- Last gear of a toy bird's drive. It turns at 162 rpm and works two linkages at once.
- Datum: its axis, a fixed 2 mm steel pin; z along it. Frame bosses limit it at z = -1.4 and 6.15.
- Driven at 2.5 to 1 by an acetal pinion: 12 teeth, module 0.5, 20 degrees, profile shift +0.25, 10.45 mm away, with teeth from z = 1.25 to 4.2.
- An acetal slider, 1.8 mm thick about z = 0, has an opening 7.2 mm wide and must move 3 mm.
- An acetal rod between z = 4.2 and 5.8 has a 6.8 mm eye and must move 2.5 mm, half a turn out of step with the slider.
- Torque: 10 mN·m running, 25 at stall.
- Greased, indoors; 60,000 a year.

Two linkages in two planes, with the pinion between them, suggest a gear with an eccentric on each face. As one moulding, their timing cannot slip. PA6 is chosen because pinion, slider and rod are all acetal.

The gear has 30 teeth for 2.5 to 1, with a profile shift of -0.25 to match the pinion's +0.25, and lies from z = 1.6 to 3.9. At stall its teeth see 25/7.5 = 3.3 N.

The slider's eccentric is 7 mm across and 1.5 mm off centre; the rod's is 6.6 mm and 1.25 mm off, on the opposite side. Each has 0.2 mm of play in its opening. They are this large because the pin's bore passes through them: the thinnest walls left are 0.9 and just under 1 mm, where a 5 mm eccentric with 1.5 mm of throw would break into the bore.

The bore is 2.15 mm, and the ends leave 0.15 mm to each boss. Chamfered rims help slider and rod on.

The model, in CadQuery:

```python
"""Crank gear."""

import math
import cadquery as cq

GEAR_PLAY = 0.15
MODULE = 0.5
CRANK_TEETH = 30
SHIFT = 0.25
BACKLASH = 0.08
GEAR_Z = (-1.25, 1.6, 3.9, 6.0)  # the faces of the gear and its eccentrics along the pin
SLIDER_THROW, SLIDER_CAM_D, ROD_THROW, ROD_CAM_D = 1.5, 7, 1.25, 6.6
SHAFT_D = 2


def sin(degrees):
    return math.sin(math.radians(degrees))


def cos(degrees):
    return math.cos(math.radians(degrees))


def tan(degrees):
    return math.tan(math.radians(degrees))


def pin(at, root, tip, d):
    return cq.Workplane("XY", origin=(*at, root)).circle(d / 2).extrude(tip - root)


def peg(at, root, tip, d, size=0.3):
    """A peg along z, d across at its root, with a chamfered tip."""
    return pin(at, root, tip, d).faces(">Z" if tip > root else "<Z").edges().chamfer(size)


def gear_outline(plane, teeth, first, shift=0.0):
    """Involute teeth of 20 degrees, the first of them at that angle."""
    pitch = MODULE * teeth / 2
    base, tip, root = pitch * cos(20), pitch + MODULE * (1 + shift), pitch - MODULE * (1.25 - shift)
    involute = lambda r: math.tan(a := math.acos(min(base / r, 1))) - a
    half = lambda r: math.degrees((MODULE * (math.pi / 2 + 2 * shift * tan(20)) - BACKLASH) / (2 * pitch) + involute(pitch) - involute(r))
    point = lambda r, a: (r * cos(a), r * sin(a))
    start = max(base, root)
    flank = (start + tip) / 2
    outline = plane.moveTo(*point(min(root, start), first - half(root)))
    for k in range(teeth):
        middle = first + k * 360 / teeth
        if k > 0:
            outline = outline.lineTo(*point(root, middle - half(root)))
        if root < base:
            outline = outline.lineTo(*point(base, middle - half(base)))
        outline = (
            outline.threePointArc(point(flank, middle - half(flank)), point(tip, middle - half(tip)))
            .lineTo(*point(tip, middle + half(tip)))
            .threePointArc(point(flank, middle + half(flank)), point(start, middle + half(start)))
        )
        if root < base:
            outline = outline.lineTo(*point(root, middle + half(root)))
    return outline.close()


gear = (
    gear_outline(cq.Workplane("XY", origin=(0, 0, GEAR_Z[1])), CRANK_TEETH, -90 + 180 / CRANK_TEETH, -SHIFT)
    .extrude(GEAR_Z[2] - GEAR_Z[1])
    .union(peg((SLIDER_THROW, 0), GEAR_Z[1], GEAR_Z[0], SLIDER_CAM_D, 0.2))
    .union(peg((-ROD_THROW, 0), GEAR_Z[2], GEAR_Z[3], ROD_CAM_D, 0.15))
    .cut(pin((0, 0), -9, 9, SHAFT_D + GEAR_PLAY))
)

result = gear
```
